One phase of a servo motor has to get from its plug to a circuit board that stands edge-on beneath the connector. It carries 5.2 A continuously and 16 A at peak.

From the connector's seat:
- The plug takes a 1.2 mm round contact, tip 7.0 mm above the seat.
- The plastic connector guides it in a 1.25 mm hole that ends 3.3 mm below the seat.
- The board's hole is 1.45 mm across, centred 11.0 mm below the seat and square to the contact.
- The board's near face is 1.3 mm behind the contact's axis, its far face 2.9 mm. Solder is applied from the far side.

Resin surrounds it afterwards. 60,000 a year.

A single bent wire avoids any joint between plug and board. At 1.2 mm its section is 1.13 mm², so it carries 4.6 A/mm² continuously and 14 A/mm² at peak. C260 brass is stiff enough for a contact, bends well and takes solder. The wire is tumbled and gilded for the plug.

It runs straight down through the connector and turns square 11 mm below the seat. The bend's radius is 1.5 mm. A much larger one would still be curving inside the board, whose near face is only 1.3 mm away; here the wire is off the hole's centre by about 0.01 mm as it enters.

The tail ends 4 mm behind the contact's axis, 1.1 mm past the board, where solder can climb round it. A 0.2 mm chamfer on both ends helps the wire find the plug and the board's hole.

The part in CadQuery (millimetres):

```python
"""Long power pin."""

import cadquery as cq

SHEET = 0.35
SHEETS = 132
STACK = SHEET * SHEETS
STACK_AT = 19.8
STACK_END_AT = STACK_AT + STACK
BOBBIN_WALL_H = 4
TERMINAL_L = 8.5
TERMINAL_DEEP = 2.5
PIN_CHAMFER = 0.2
PIN_TIPS_AT = STACK_END_AT + BOBBIN_WALL_H - TERMINAL_DEEP + TERMINAL_L
POWER_AT = 72
POWER_PIN = (1.2, 7, 1.5)  # across, above the seat, bend radius
LONG_PIN_DROP = 11  # from the seat down to the tail's axis


def pin_way(drop, tail):
    """From a power pin's tip down past the socket's seat, and square off along its tail."""
    _, tip, bend = POWER_PIN
    return (
        cq.Workplane("YZ")
        .moveTo(0, tip)
        .lineTo(0, -drop + bend)
        .tangentArcPoint((-bend, -drop), relative=False)
        .lineTo(tail, -drop)
    )


def phase_way(drop):  # the tail passes through the connection board
    return pin_way(drop, POWER_AT - PIN_TIPS_AT)


def contact(way):
    return (
        cq.Workplane("XY", origin=(0, 0, POWER_PIN[1]))
        .circle(POWER_PIN[0] / 2)
        .sweep(way)
        .faces("%PLANE")
        .edges()
        .chamfer(PIN_CHAMFER)
    )


drop = LONG_PIN_DROP

result = contact(phase_way(drop))
```
